Under a robot's turret something solid must stick out and push the end-stop block in the base. That is your part.

It sits 212 mm from the swing axis. Measured down from the turret's underside, the stop block's top is at 2 mm, and the highest fixed part that has to be passed is at 20 mm. Above the underside there is solid ductile iron, 50 by 56 mm and 54 mm deep, which you may machine from below.

Normal stop force is 12 kN, sideways, from either direction. In a crash it rises to 155 kN, and the part may then be replaced, but it must not break off. Oil and dust reach it. Make it for 400 robots a year, one in each.

A plain round pin works from both directions and needs only a bored hole, with a 12 mm hole through its roof that lets the air out as the pin goes in, and through which a bent pin is driven out. It is 62 mm long: 45 mm in the iron, which leaves a 9 mm roof, and 17 mm proud. That overlaps the block by 15 mm and passes the fixed parts with 3 mm to spare.

The crash force acts about 9.5 mm below the turret. On a 36 mm pin the bending stress at the bore's mouth is 155,000 × 9.5 / 4,580 = 320 MPa. It peaks about 10 mm further in, where the iron has taken up the force, at about 490 MPa; hardened and tempered 42CrMo4, which yields at about 750 MPa, carries that. At the bore's mouth the pressure reaches about 500 MPa, so the iron may bruise there and must be inspected after a crash.

The pin is turned from bar and ground to 36.04 mm for a 36 mm bore; the 0.04 mm press holds it without a screw. Chamfers of 1 mm at both ends lead it in.

The part in CadQuery (millimetres):

```python
"""Swivel dog. z = 0 is the turret's underside, and z points down."""

import cadquery as cq

PRESS = 0.04  # interference of a pin or sleeve that nothing else holds

DOG_D = 36
DOG_SUNK = 45
DOG_PROUD = 17

result = (
    cq.Workplane("XY", origin=(0, 0, -DOG_SUNK))
    .circle((DOG_D + PRESS) / 2)
    .extrude(DOG_SUNK + DOG_PROUD)
    .faces("<Z or >Z")
    .edges()
    .chamfer(1)
)
```
